This cover closes the encoder chamber at the back of a servo motor and is taken off for service.

Datum: joint face on the shaft axis, z rearward, y up.
- Housing: outline 54.1 mm wide, flat top at y = 27.5. The lower half has flanks sloping 10° and corners hollowed R5.5 about (±22.3, −22.3). Chamber walls stand at x = ±23.9 and y = 24.4. Two ribs hang from the chamber's roof down to y = 21.2, at x = ±3.5 to ±7.7.
- Tapped M3 holes, 6.1 deep, at (±22.6, 18.6) and (±12.4, −20.8), for cap screws M3 × 8.
- Encoder: 36 across, reaches z = 3.7; don't touch it.
- Leads at up to 480 V run through the chamber. The housing is earthed.
- Gasket: FKM sheet, 1 mm thick, to be squeezed by a fifth. The housing's bottom wall is only about 1.6 mm thick.

Splashing water, IP65, 110 °C. 10,000 a year.

A shallow cap with four screw holes can leave the die finished, so I cast it in A380 with all holes drafted, then tumble and paint it. Nothing is machined. Paint all over would cover the screw seats too, and then nothing surely earths the cover if a 480 V lead comes loose inside. So a silicone plug in each screw's bore keeps the seat bare while the cover is painted, and the zinc-plated screws bond the cover to the earthed housing. The housing's four M3 threads must be free of paint too, which I ask of its designer.

It is 6 mm high with a 1.6 mm end wall. The 4.4 mm hollow clears the encoder by 0.7 mm.

A recess 0.8 mm deep takes the 1 mm gasket. The 0.9 mm rim round it lands on the housing, so the rim sets the squeeze and not the fitter's torque. Along the thin bottom wall there is no width for rim and gasket side by side, so the recess runs out to the edge.

Screw seats lie 2.8 mm behind the joint face, which leaves 5.2 mm of an M3 × 8 in the housing and sinks its 3 mm head just below the surface. Three lugs reach 1.9 mm into the chamber with about 0.2 mm of play. They hold the cover sideways and stop it from riding up, but it can still slide down or turn by about 5°, so the fitter holds it up against the top lug and lines up the holes until the screws are in.

The part in FreeCAD (millimetres):

```python
"""Rear cover."""

import FreeCAD as App
import Part
from FreeCAD import Vector
from math import cos, radians, sin, tan

FRAME = 55
HALF = FRAME / 2
LENGTH = 132.5
FLANK_SLOPE, RIDGE_R, LOBE_R = 10, 25, 1.2
HOLLOW_R = 5  # the corners are hollowed round the mounting screws
BLOCK_R = 1
SEAM_Y = 98
STOCK = 0.4  # machining stock on the housing's casting; the cover has none
OUT_DRAFT, IN_DRAFT, CAST_R = 1.8, 3, 0.55
MOUNT_PCD = 63
MOUNT_XY = MOUNT_PCD / 2 * cos(radians(45))
COVER_T, COVER_WALL, COVER_SEAT = 6, 1.6, 2.8  # wall and screw seat
COVER_Y = LENGTH - COVER_T
GASKET_FITTED = 0.8
COVER_RIM = 0.9
GASKET_TONGUE = 10.4
REAR_L = COVER_Y - SEAM_Y
REAR_DRAFT = 0.9
REAR_INSET = (REAR_L + STOCK) * tan(radians(REAR_DRAFT))
REAR_WALL = 3.1
ROOM_KNEE = 12
BOSS_W = 6.6
COVER_ROOM = (3.8, 4.5, 23.2)
COVER_SCREWS = [(x * side, y) for x, y in ((22.6, 18.6), (12.4, -20.8)) for side in (1, -1)]  # M3
COVER_HOLE = 3.4
COVER_BORE = 5.8  # plugged during painting: the bare screw seats earth the cover
LUG_SIZE, LUG_AT, LUG_PLAY = (4.6, 2.2, 1.9), 9, 0.15  # the cover's locating lugs


def turn(point, angle):
    x, y = point[:2]
    return (x * cos(radians(angle)) - y * sin(radians(angle)), x * sin(radians(angle)) + y * cos(radians(angle)), *point[2:])


def outline_of(points, z=0, inset=0):
    """A level wire whose corners, anticlockwise, are (x, y) or (x, y, radius), drawn in by inset."""
    corners = [Vector(p[0], p[1], z) for p in points]
    arcs = []
    for i, corner in enumerate(corners):
        before = (corner - corners[i - 1]).normalize()
        after = (corners[(i + 1) % len(corners)] - corner).normalize()
        n1, n2 = Vector(-before.y, before.x, 0), Vector(-after.y, after.x, 0)  # inward normals
        miter = (n1 + n2) * (1 / (1 + n1.dot(n2)))
        if len(points[i]) == 2:
            arcs.append([corner + miter * inset])
            continue
        radius = points[i][2]
        sign = 1 if before.cross(after).z > 0 else -1  # -1 in a hollow corner
        center = corner + miter * (sign * radius)
        reach = sign * radius - inset
        arcs.append([center - n * reach for n in (n1, (n1 + n2).normalize(), n2)])
    edges = []
    for i, arc in enumerate(arcs):
        edges.append(Part.LineSegment(arcs[i - 1][-1], arc[0]).toShape())
        if len(arc) == 3:
            edges.append(Part.Arc(*arc).toShape())
    return Part.Wire(edges)


def body_points(inset, top):
    """Roofed flanks and hollowed corners below; the upper half is square and ends flat at the height top."""
    apex = HALF + (RIDGE_R / cos(radians(FLANK_SLOPE)) - RIDGE_R) - inset / cos(radians(FLANK_SLOPE))
    wall = MOUNT_XY - HOLLOW_R - inset
    edge = apex - wall * tan(radians(FLANK_SLOPE))
    lobe, hollow = max(LOBE_R - inset, 0.8), HOLLOW_R + inset
    quarter = [(apex, 0, RIDGE_R - inset), (edge, wall, lobe), (wall, wall, hollow), (wall, edge, lobe)]
    side = HALF - inset
    knee = (side - apex) / tan(radians(FLANK_SLOPE))
    lower = [turn(p, a) for a in (180, 270) for p in quarter][1:]
    return [(side, knee, RIDGE_R - inset), (side, top, BLOCK_R), (-side, top, BLOCK_R), (-side, knee, RIDGE_R - inset), *lower]


def room_points(wall, boss, bottom):
    """The hollow over the encoder: it follows the body, less the bosses of the cover screws."""
    side, roof = HALF - REAR_INSET - wall, HALF - wall
    (ux, uy), _, (lx, ly), _ = COVER_SCREWS
    flank = side - ROOM_KNEE * tan(radians(FLANK_SLOPE))
    right = [(BOSS_W / 2, -bottom, 2), (lx - boss, 1.2 - bottom, 1.5), (lx - boss, ly + boss, boss - 1.2), (lx + boss - 0.5, ly + boss, 2),
             (flank, -ROOM_KNEE, 3), (side, 0, 10), (side, uy - boss, 1.3), (ux - boss, uy - boss, boss - 1), (ux - boss, roof, 1.3)]
    return right + [(-x, y, r) for x, y, r in right[::-1]]


def lug_points(x, y, length, width):
    return [(x + i * length / 2, y + j * width / 2, 0.8) for i, j in ((1, 1), (-1, 1), (-1, -1), (1, -1))]


def drafted(points, z, height, angle, radius=0):
    """A level outline drawn up or down by height, narrowing by the draft angle, with its far edge rounded."""
    far = z + height
    inset = abs(height) * tan(radians(angle))
    prism = Part.makeLoft([outline_of(points, z), outline_of(points, far, inset)], True, True)
    if radius:
        rim = [e for e in prism.Edges if all(abs(v.Z - far) < 1e-5 for v in e.Vertexes)]
        prism = prism.makeFillet(radius, rim)
    return prism


def gasket_points(play, beyond=0):
    """The outline inside the cover's rim; along the thin bottom wall it runs out to the edge."""
    inset = COVER_RIM + play
    inner, outer = body_points(REAR_INSET + inset, HALF - inset), body_points(REAR_INSET - beyond, HALF)
    k, x = min(range(len(inner)), key=lambda i: inner[i][1]), GASKET_TONGUE - play
    upper, lower = [points[k][1] + x * tan(radians(FLANK_SLOPE)) for points in (inner, outer)]
    return [*inner[:k], (-x, upper), (-x, lower), outer[k], (x, lower), (x, upper), *inner[k + 1:]]


def gasket_recess():
    return Part.Face(outline_of(gasket_points(0, COVER_RIM))).extrude(Vector(0, 0, GASKET_FITTED))


def cover_hollow():
    return drafted(room_points(*COVER_ROOM), 0, COVER_T - COVER_WALL, IN_DRAFT + 2, CAST_R)


width, depth, height = LUG_SIZE
side, roof = HALF - REAR_INSET - REAR_WALL - LUG_PLAY, HALF - REAR_WALL - LUG_PLAY

cover = drafted(body_points(REAR_INSET, HALF), 0, COVER_T, OUT_DRAFT, 0.5)
cover = cover.cut(cover_hollow()).cut(gasket_recess())

lugs = [
    lug_points(side - depth / 2, LUG_AT, depth + 0.4, width),
    lug_points(depth / 2 - side, LUG_AT, depth + 0.4, width),
    lug_points(0, roof - depth / 2, width, depth + 0.4),
]
cover = cover.multiFuse([drafted(lug, COVER_T - COVER_WALL, COVER_WALL - COVER_T - height, IN_DRAFT) for lug in lugs])
cover = cover.removeSplitter()

for x, y in COVER_SCREWS:
    cover = cover.cut(Part.makeCone(COVER_HOLE / 2, COVER_HOLE / 2 + 0.25, COVER_SEAT, Vector(x, y, 0)))
    cover = cover.cut(Part.makeCone(COVER_BORE / 2, COVER_BORE / 2 + 0.25, COVER_T - COVER_SEAT, Vector(x, y, COVER_SEAT)))

result = cover.removeSplitter()
Part.show(result)
```
